The largest joint of a robot arm is open at the rear, where its drive board is plugged in. A removable cover closes it.

- Housing: a flat machined ring face, 196 mm outside and 174 mm inside, with four M3 threads, 7 mm deep, on a 187 mm circle.
- Inside: plugs and stiff motor leads stand out of that face by up to 49 mm within 100 mm across.
- The cover moves with the arm beside people, so it needs a rounded outside and no screw heads standing proud.
- Cardboard dust and splashes, IP54.
- It comes off for service with a hex key, many times.
- It carries no load but a knock or a leaning hand.
- 60 a year; light, as the joint lifts it.

A light, rounded shell in small numbers suits sintered PA12, painted. The dome is 62 mm high with a 2.5 mm wall. That leaves 59.5 mm in the middle and over 4 mm above the leads at the edge of their 100 mm circle.

The housing's face is flat, so the seal goes into the cap: a groove 2.7 wide and 1.6 deep on a 178 mm circle takes a 2 mm O-ring and squeezes it by a fifth. It lies inside the screw circle, so the screw holes need no seals of their own.

At the rim the wall thickens into a flange to back the groove and the screws. The four M3 heads sit in notches 6.4 mm wide that are cut down through the dome and open to the rim. The heads stay within the outline, a key reaches them straight from behind, and dust falls out. The shell is carried round each notch, so none of them opens into the inside.

The model, in build123d:

```python
"""Lower arm cap."""

from types import SimpleNamespace as Sizes
from build123d import *

CLEARANCE = {3: 3.4, 4: 4.5, 5: 5.5, 6: 6.6, 8: 9, 10: 11, 12: 13.5, 16: 17.5}
LOWER = Sizes(barrel=[(208, 0), (212, -70), (211, -140), (196, -205)], reach=190, seam=150, neck=[(20, 196, 160), (105, 170, 148), (190, 134, 134)])  # z, across x, across y
CAP = Sizes(wall=2.5, lip=11, flange=3, screw=3, screws=4, inset=4.5, notch=6.4, cord=2, groove=1.6, groove_wide=2.7, seal_inset=9)
LOWER_CAP = Sizes(name="Lower arm cap", d=LOWER.barrel[-1][0], high=62, flat=40, full=0.75, lean=10)
DOWN = (Align.CENTER, Align.CENTER, Align.MAX)


def on_circle(circle, z=0, start=None):
    """Places on a bolt circle, looking along +z; the first lies half a pitch off +x."""
    d, count = circle[:2]
    first = 180 / count if start is None else start
    return [Rot(0, 0, first + k * 360 / count) * Pos(d / 2, 0, z) for k in range(count)]


def within(frame, places, lift=0):
    return [frame * place * Pos(0, 0, lift) for place in places]


def pocket(places, d, depth, above=1):
    with Locations(*within(Pos(), places, above)):
        Cylinder(d / 2, depth + above, align=DOWN, mode=Mode.SUBTRACT)


def polygon(points, plane=Plane.XY, corner=0):
    if sum(a[0] * b[1] - a[1] * b[0] for a, b in zip(points, points[1:] + points[:1])) < 0:
        points = points[::-1]
    with BuildSketch(plane) as sketch:
        Polygon(*points, align=None)
        if corner:
            fillet(sketch.vertices(), corner)
    return sketch.sketch


def half_section(profile):
    return polygon([(d / 2, z) for d, z in profile], Plane.XZ)


def sleeve(bore, d, z0, z1):
    return [(bore, z0), (d, z0), (d, z1), (bore, z1)]


def seal_groove(d):
    revolve(half_section(sleeve(d - CAP.groove_wide, d + CAP.groove_wide, -1, CAP.groove)), Axis.Z, mode=Mode.SUBTRACT)


def cap_screws(cap, z=0):
    return on_circle((cap.d - 2 * CAP.inset, CAP.screws), z)


def dome_section(cap, wall=0):
    radius, high = cap.d / 2 - wall, cap.high - wall
    with BuildSketch(Plane.XZ) as sketch:
        with BuildLine():
            Bezier((radius, 0), (radius - cap.lean, high), (cap.flat / 2, high), weights=[1, cap.full, 1])
            Polyline((cap.flat / 2, high), (0, high), (0, 0), (radius, 0))
        make_face()
    return sketch.sketch


def screw_notches(cap):
    """The seats of the screws' heads are open to the rim."""
    with BuildSketch(Plane.XY.offset(CAP.wall)) as notches:
        with Locations(*[place * Pos(CAP.inset / 2, 0) for place in cap_screws(cap)]):
            SlotCenterToCenter(CAP.inset, CAP.notch)
    return notches.sketch


def seal_and_screws(cap):
    seal_groove(cap.d - 2 * CAP.seal_inset)
    extrude(screw_notches(cap), cap.high, mode=Mode.SUBTRACT)
    pocket(cap_screws(cap, cap.high), CLEARANCE[CAP.screw], cap.high + 1)


cap = LOWER_CAP

with BuildPart() as room:
    revolve(dome_section(cap, CAP.wall), Axis.Z)
    mouth = cap.d - 2 * CAP.lip - 1
    revolve(half_section([(mouth, -1), (cap.d, -1), (cap.d, CAP.flange + 3), (mouth, CAP.flange)]), Axis.Z, mode=Mode.SUBTRACT)
    pocket(cap_screws(cap, cap.high), 11, cap.high - 1)
with BuildPart() as shell:
    revolve(dome_section(cap), Axis.Z)
    add(room.part, mode=Mode.SUBTRACT)
    seal_and_screws(cap)

result = shell.part
```
